Job: the sheet for a tachometer's stator stack, which is 12 mm long. We use 72,000 a year.

Inside turns a ferrite ring magnet, 35 mm across, with six poles, at up to 3,000 rpm. The stack is glued into a 64.08 mm bore. That bore's wall has a slot 6 mm wide at 50°, out to 35.5 mm radius, which must fix the stack's angle. The winding is three-phase, with one coil side for each pole and phase. Each coil side needs about 20 mm² inside a 0.25 mm liner, and must lie within 28 mm of the axis. Coil sides have to fall at 220°, 260° and 300°, in line with sensors on a board. Its voltage is a speed signal, so losses and ripple matter. Temperature up to 100 °C.

Six poles and three phases make 18 slots, 20° apart. Starting at 0°, they fall on 220°, 260° and 300° as asked.

At 3,000 rpm the field alternates at 150 Hz. Varnished 0.5 mm electrical strip keeps eddy currents small, and 72,000 a year call for a progressive die.

Each slot is 8 x 3.8 mm with round ends, from 19.5 to 27.5 mm radius. Inside the liner that leaves 22 mm². The ends are round so that the liner bends smoothly. The teeth are at least 3.6 mm wide, and 4.5 mm of yoke remains outside. The mouths are only 1.5 mm wide, to limit ripple. A 36.4 mm bore leaves 0.7 mm to the magnet.

The tab is 5.9 mm wide and 2 mm high. It sits at 50°, midway between two slots, with 0.1 mm of play in the holder.

The model, in CadQuery:

```python
"""Tacho lamination."""

import cadquery as cq

TACHO_D = 64
TACHO_BORE = 36.4
TACHO_SLOTS = 18
TACHO_SHEET_T = 0.5
TACHO_SLOT = (8, 3.8)
TACHO_SLOT_R = 23.5
TACHO_MOUTH = 1.5
TAB_W = 5.9
TAB_H = 2
TAB_ANGLE = 50


def tacho_slots():
    slots = (
        cq.Workplane("XY")
        .polarArray(TACHO_SLOT_R, 0, 360, TACHO_SLOTS)
        .slot2D(*TACHO_SLOT)
        .extrude(TACHO_SHEET_T)
    )
    mouths = (
        cq.Workplane("XY")
        .polarArray(TACHO_BORE / 2 + 1, 0, 360, TACHO_SLOTS)
        .rect(4, TACHO_MOUTH)
        .extrude(TACHO_SHEET_T)
    )
    return slots.union(mouths)


tab = (
    cq.Workplane("XY")
    .box(2 * TAB_H, TAB_W, TACHO_SHEET_T, centered=(True, True, False))
    .edges("|Z")
    .fillet(0.5)
    .translate((TACHO_D / 2, 0, 0))
    .rotate((0, 0, 0), (0, 0, 1), TAB_ANGLE)
)

lamination = (
    cq.Workplane("XY")
    .circle(TACHO_D / 2)
    .circle(TACHO_BORE / 2)
    .extrude(TACHO_SHEET_T)
    .union(tab)
    .cut(tacho_slots())
)

result = lamination
```
